- Purpose: carries a robot's battery from below, and comes off downward with it when the battery is changed.
- Datum: x forward from the drive axle, y from the middle, z from the ground.
- Battery: 15 kg, 138 long (x), 306 wide and 230 high, with its edges rounded by 5. Its centre is at x = -124 and its base at z = 63.
- Fixed strips with M6 threads at x = -174, -124 and -74, y = ±173. Their undersides are at z = 63.
- Room: side plates at y = ±185; frame tubes at x = -200 and -50, and overhead from z = 170. The fixed floor ahead ends at x = -50, with its underside at 60.
- The battery must not slide fore and aft. Bumps of 3 g.
- Splashed from below. Make 150 a year.

At 3 g the battery weighs 441 N, hung between two rows of screws 346 apart. A flat sheet would sag, but the walls that stop the battery from sliding also stiffen the floor. So the tray is a U of 3 mm 5052 sheet, laser-cut and bent twice.

The walls stand in front and behind, 141 apart inside, which leaves the 138 mm battery 1 mm in front and 2 behind. They rise to z = 169, just under the frame. The inside bends have a radius of 3, so the battery's rounded edges clear them. The flanks need no walls, because the side plates close them. The tray is 368 wide, 1 mm short of each plate, so it drops out freely.

The floor's underside is at 60, level with the fixed floor ahead. Six 7 mm holes take M6 screws from below, and the floor bears directly on the undersides of the strips.

The model, in build123d:

```python
"""Battery tray. With its plug pulled through the hatch and the side plates on a stand, the battery is jacked down on this tray."""

import math
from build123d import *

Z = Vector(0, 0, 1)
SIDES = (-1, 1)
PITCH = {2.5: 0.45, 3: 0.5, 4: 0.7, 5: 0.8, 6: 1, 8: 1.25, 10: 1.5, 12: 1.75}


def tan(degrees):
    return math.tan(math.radians(degrees))


SHELL_WALL = 5
SHELL_HALF = 201
SHELL_PLAY = 3
FRAME_HALF = SHELL_HALF - SHELL_WALL - SHELL_PLAY
PLATE_T = 8
TUBE = 30
RAIL_TOP = 200
RAIL_OUT = FRAME_HALF - PLATE_T
RAIL_Y = RAIL_OUT - TUBE / 2
RAIL_LOW = RAIL_TOP - TUBE
FLOOR_Z = 60
FLOOR_T = 3
FLOOR_X0 = -198
FLOOR_JOINT_X, LEDGER, LEDGER_PITCH = -50, (132, 24), 50  # behind the joint, the floor is the battery's tray and unbolts
TAIL_LEDGER_X = -302
BATTERY_X = -124


def along(at, way):
    """The place at which a piece's z axis points that way."""
    return Plane(Vector(at), z_dir=Vector(way)).location


def side_plane(y):
    """A plane for sketches in (x, z) at that y; it extrudes toward -y."""
    return Plane.XZ.offset(-y)


def outline(corners, inset=0):
    """A face from corners (x, y, radius), counter-clockwise, moved inward by inset; the radii follow."""
    points, radii, n = [], [], len(corners)
    for k, corner in enumerate(corners):
        before, here, after = (Vector(corners[j % n][:2]) for j in (k - 1, k, k + 1))
        a, b = (here - before).normalized(), (after - here).normalized()
        points.append(here + Z.cross(a + b) * (inset / (1 + a.dot(b))))
        radii.append(corner[2] - inset * math.copysign(1, a.cross(b).Z) if len(corner) > 2 and corner[2] else 0)
    face = Face(Wire.make_polygon(points))
    for point, radius in zip(points, radii):
        if radius > 0:
            face = face.fillet_2d(radius, [face.vertices().sort_by_distance(point)[0]])
    return face


def prism(face, plane, length):
    """That face, laid on the plane and extruded along its normal."""
    return Solid.extrude(plane * face, plane.z_dir * length)


def turned(profile):
    """The solid that a profile of (radius, z) gives about z."""
    return Solid.revolve(Plane.XZ * Face(Wire.make_polygon(profile)), 360, Axis.Z)


def hole(at, way, d, depth, **more):
    """One hole: its mouth, its way into the piece, and tap, through, ream, sink or counterbore (d, depth) if it has them."""
    return dict(at=Vector(at), way=Vector(way).normalized(), d=d, depth=depth, **more)


def hole_depth(h):
    """The depth at full diameter: a blind thread has room for the tap's lead."""
    return h["depth"] + (3 * PITCH[h["d"]] if h.get("tap") and not h.get("through") else 0)


def drill(holes):
    """Cuts holes in the piece that is being built."""
    tools = []
    for h in holes:
        r, depth = h["d"] / 2, h["depth"]
        mouth = [(0, -0.5), (r, -0.5)]
        if "sink" in h:
            mouth = [(0, -0.5), (h["sink"] / 2, -0.5), (h["sink"] / 2, 0), (r, h["sink"] / 2 - r)]
        if "counterbore" in h:
            wide, deep = h["counterbore"]
            mouth = [(0, -0.5), (wide / 2, -0.5), (wide / 2, deep), (r, deep)]
        end = [(r, depth), (0, depth)]
        if h.get("tap") and not h.get("through"):
            core = r - PITCH[h["d"]] / 2
            end = [(r, depth), (core, depth), (core, hole_depth(h)), (0, hole_depth(h) + core * tan(31))]
        tools.append(along(h["at"], h["way"]) * turned(mouth + end))
    add(tools, mode=Mode.SUBTRACT)


def folded(path, t, plane, length, radius=None):
    """Sheet of thickness t whose outer face follows the path, with the metal on its left; every corner is a bend."""
    radius = radius or t
    points = [Vector(p) for p in path]
    ways = [(b - a).normalized() for a, b in zip(points, points[1:])]
    outer, inner = [(*path[0],)], [tuple(points[0] + Z.cross(ways[0]) * t)[:2]]
    for point, a, b in zip(points[1:], ways, ways[1:]):
        left = a.cross(b).Z > 0
        outer.append((point.X, point.Y, radius + t * left))
        inner.append((*tuple(point + Z.cross(a + b) * (t / (1 + a.dot(b))))[:2], radius + t * (not left)))
    outer.append((*path[-1],))
    inner.append(tuple(points[-1] + Z.cross(ways[-1]) * t)[:2])
    return prism(outline(outer + inner[::-1]), plane, length)


BATTERY_LEDGERS, TAIL_LEDGERS = [(BATTERY_X, s * (RAIL_OUT - LEDGER[1] / 2)) for s in SIDES], [(TAIL_LEDGER_X, s * RAIL_Y) for s in SIDES]
BATTERY_SCREWS, TAIL_SCREWS = ([(x + k * LEDGER_PITCH, y) for x, y in places for k in (-1, 0, 1)] for places in (BATTERY_LEDGERS, TAIL_LEDGERS))

with BuildPart() as tray:
    path = [(FLOOR_X0, RAIL_LOW - 1), (FLOOR_X0, FLOOR_Z), (FLOOR_JOINT_X - 1, FLOOR_Z), (FLOOR_JOINT_X - 1, RAIL_LOW - 1)]
    add(folded(path, FLOOR_T, side_plane(RAIL_OUT - 1), 2 * RAIL_OUT - 2))
    drill([hole((*at, FLOOR_Z), Z, 7, FLOOR_T + 1) for at in BATTERY_SCREWS])

result = tray.part
```
